The foot of a microplate magazine houses its latches. From the magazine's middle at carrier level, a 3 mm sole closes it below, on M3 screws at (-44.7, ±67.7) and (47.8, ±42). Plates of 85.48 x 127.76 mm pass both ways. Two mirrored 3 mm blades slide 2.8 mm outward on the sole: lips at y = ±62.5 from x = -32 to 46, backs at ±68.2, stems at x = 55 to 62, tabs at y = ±1.5 to ±9.5 reaching x = 74. Springs, 2.9 x 20 mm, push the tabs at x = 69. A cone rises at (69, 0), and 5 mm seat pins at (68, ±41). The magazine's walls stand on top at z = 30, with M3 threads at x = -28 and 24, y = ±68.3. A door turns on a 3 mm pin at (46.3, 68.5) and shuts on x = 50.3, by a 5 x 2 mm magnet at y = -34, z = 23. Fingers must reach the lowest plate. 600 a year.

Pockets, a shaft and bores from several sides make this a milled block of 6061 aluminium. It is hard anodised, because blades slide in it.

The shaft is 86.5 x 128.8 mm, half a millimetre clear on each side, with 4 mm corner reliefs. A funnel 2.5 mm deep at the top catches a skew plate coming down, and a 0.8 mm lead-in above the pockets catches one coming up.

The blade pockets are 3.4 mm deep, so a coated 3 mm blade stays free when the sole is on. They guide each stem with 0.06 mm on either side and stop the blade at both ends. Outside them only 1 mm of wall is left, and 0.8 mm where the bores for the wall screws' heads cut in, the price of a narrow magazine.

In front of x = 50.3 the block drops to 8.5 mm, enough to cover the springs. A gap 56 mm wide in the sill lets fingers follow a plate down. The M3 heads for the walls are sunk 9 mm from below.

The model, in CadQuery:

```python
"""Magazine shoe."""

import cadquery as cq

PITCH = {3: 0.5, 4: 0.7, 5: 0.8, 6: 1, 8: 1, 10: 1.5}  # M8 is a fine thread
CLEAR = {3: 3.4, 4: 4.5, 5: 5.5, 6: 6.6, 8: 9}
SHAFT = (86.5, 128.8)  # for the SBS plate, in a magazine's shoe
GUIDE = (86.9, 129.2)  # for the SBS plate, between a magazine's ribs and door
SOLE_T = 3
SOLE_SCREWS = [(x, k * y) for x, y in ((-44.7, 67.7), (47.8, 42)) for k in (-1, 1)]
BLADE_T, BLADE_PLAY, LIP_Y, BLADE_BACK, BLADE_TIP, BLADE_STROKE = 3, 0.06, 62.5, 68.2, -32, 2.8
STEM_IN, STEM_OUT, KNEE_IN, KNEE_OUT, SLANT, TAB_Y, TAB_W, TAPPET_X = 55, 62, 50.5, 53, 3 / 4, 1.5, 8, 69
POCKET_DEPTH, POCKET_BAND, SHAFT_LEAD = BLADE_T + 0.4, 1.5, 0.8  # the pocket takes the thickest sheet with its coat
SPRING_D = 2.9
SPRING_L = 20
TAPPET_D = 9
MAG_BACK = -49
MAG_SIDE = 72
SHOE_H = 30
SILL_X = 50.3
NOSE_X, NOSE_Y, NOSE_H = 77, 40, 8.5  # the low front of the shoe, over the latch springs
WELL, SHAFT_RELIEF, FUNNEL, FUNNEL_R, FUNNEL_H = (53.3, 56), 4, (91.5, 132.4), 4, 2.5  # room for fingers and for a plate's corners, and its way in
RIB_X = (-28, 24)
RIB_Y = (GUIDE[1] / 2 + MAG_SIDE) / 2
SHOE_SCREWS, SHOE_BORE = [(x, y) for x in RIB_X for y in (-RIB_Y, RIB_Y)], 12
SEAT_PINS = [(68, -41), (68, 41)]
SEAT_PIN = (5, 20)
DOOR_PIN, PIN_GRIP = (3, 20), 0.02  # holes for dowel pins are reamed so much under size
DOOR_T = 1.2
CURL_R = 1.65
PIVOT = (GUIDE[0] / 2 + DOOR_T + CURL_R, 68.5)
DOOR_MAGNET = (5, 2)
DOOR_CATCH = (-34, SHOE_H - 7)
UNDERSIDE = cq.Workplane(cq.Plane(origin=(0, 0, SOLE_T), xDir=(1, 0, 0), normal=(0, 0, -1)))

SHAFT_CORNERS = [(i * (SHAFT[0] / 2 - 1.3), j * (SHAFT[1] / 2 - 1.3)) for i in (-1, 1) for j in (-1, 1)]


def lead_in(z, way, mouth, r, depth, angle=45):
    """A funnel that narrows from its mouth into the face; way is 1 for up and -1 for down."""
    rim = cq.Sketch().rect(*mouth).vertices().fillet(r)
    plane = cq.Plane(origin=(0, 0, z), xDir=(1, 0, 0), normal=(0, 0, way))
    return cq.Workplane(plane).placeSketch(rim).extrude(depth, taper=angle)


def outline(corners):
    """A polygon whose corners are (x, y) or (x, y, radius)."""
    points = [c[:2] for c in corners]
    shape = cq.Sketch().polygon(points + points[:1])
    for x, y, r in (c for c in corners if len(c) == 3):
        shape = shape.reset().vertices(cq.selectors.NearestToPointSelector((x, y, 0))).fillet(r)
    return shape.reset()


def blade_pocket():
    """Room for one blade and its spring, whose seat is kept flat by a cross slot."""
    r, left, right, back = 1.55, STEM_IN - BLADE_PLAY, STEM_OUT + BLADE_PLAY, BLADE_BACK + BLADE_STROKE
    x, w, mouth, seat = TAPPET_X, SPRING_D / 2 + 0.3, TAB_Y + TAB_W + BLADE_STROKE + 1, TAB_Y + TAB_W + SPRING_L
    return outline([(left, TAB_Y, r), (x + 6, TAB_Y, r), (x + 6, mouth, r), (x + w, mouth), (x + w, seat - 3.2), (x + 4, seat - 3.2, r), (x + 4, seat, r),
                    (x - 4, seat, r), (x - 4, seat - 3.2, r), (x - w, seat - 3.2), (x - w, mouth), (right, mouth), (right, KNEE_OUT + BLADE_STROKE + 0.5, r),
                    (right - SLANT * (BLADE_BACK - KNEE_OUT - 0.5), back, r), (BLADE_TIP - 1, back, r), (BLADE_TIP - 1, LIP_Y - 0.5, r),
                    (left - SLANT * (LIP_Y - KNEE_IN), LIP_Y - 0.5), (left, KNEE_IN - 0.5)])


def latch_room():
    """What is milled out of a shoe's underside: two blade pockets, the cone's room and a band round the shaft."""
    pockets = (
        cq.Workplane(origin=(0, 0, SOLE_T))
        .placeSketch(blade_pocket())
        .extrude(POCKET_DEPTH)
        .mirror("XZ", union=True)
    )
    band = (
        cq.Workplane(origin=(0, 0, SOLE_T))
        .rect(SHAFT[0] + 2 * POCKET_BAND, SHAFT[1] + 2 * POCKET_BAND)
        .extrude(POCKET_DEPTH)
        .edges("|Z")
        .fillet(3)
    )
    cone = cq.Workplane(origin=(TAPPET_X, 0, SOLE_T)).circle(TAPPET_D / 2).extrude(POCKET_DEPTH)
    return pockets.union(band).union(cone)


def foot(height):
    """A magazine's shoe or sole in the rough, with the well for the fingers."""
    half = [(MAG_BACK, MAG_SIDE, 0.8), (NOSE_X - SLANT * (MAG_SIDE - NOSE_Y), MAG_SIDE, 3), (NOSE_X, NOSE_Y, 3)]
    plan = outline([(x, -y, r) for x, y, r in half] + half[::-1])
    well = cq.Workplane().box(*WELL, height, centered=(False, True, False)).edges("|Z").fillet(3.2)
    return cq.Workplane().placeSketch(plan).extrude(height).cut(well)


shoe = (
    foot(SHOE_H - SOLE_T)
    .translate((0, 0, SOLE_T))
    .cut(cq.Workplane().rect(*SHAFT).extrude(SHOE_H))
    .cut(cq.Workplane().pushPoints(SHAFT_CORNERS).circle(SHAFT_RELIEF / 2).extrude(SHOE_H))
    .cut(
        cq.Workplane()
        .box(NOSE_X, 3 * MAG_SIDE, SHOE_H, centered=(False, True, False))
        .translate((SILL_X, 0, NOSE_H))
    )
    .cut(lead_in(SHOE_H, -1, FUNNEL, FUNNEL_R, FUNNEL_H))
    .cut(latch_room())
    .cut(lead_in(SOLE_T + POCKET_DEPTH, 1, [side + 2 * SHAFT_LEAD for side in SHAFT], 1 + SHAFT_LEAD, SHAFT_LEAD))
)

# screws from below; the core hole of a blind thread goes three pitches deeper
shoe = (
    shoe.copyWorkplane(UNDERSIDE)
    .pushPoints(SHOE_SCREWS)
    .cboreHole(CLEAR[3], 5.8, SHOE_BORE - SOLE_T)
    .copyWorkplane(UNDERSIDE)
    .pushPoints(SOLE_SCREWS)
    .cboreHole(3 - PITCH[3], 3, 6, 6 + 3 * PITCH[3])
)

# pins and the door's magnet
shoe = (
    shoe.copyWorkplane(cq.Workplane(origin=(0, 0, NOSE_H)))
    .pushPoints(SEAT_PINS + [(TAPPET_X, 0)])
    .hole(SEAT_PIN[0] + 0.1)
    .copyWorkplane(cq.Workplane(origin=(0, 0, SHOE_H)))
    .pushPoints([PIVOT])
    .hole(DOOR_PIN[0] - PIN_GRIP)
    .copyWorkplane(cq.Workplane("YZ", origin=(SILL_X, 0, 0)))
    .pushPoints([DOOR_CATCH])
    .hole(DOOR_MAGNET[0] + 0.1, DOOR_MAGNET[1])
)

result = shoe
```
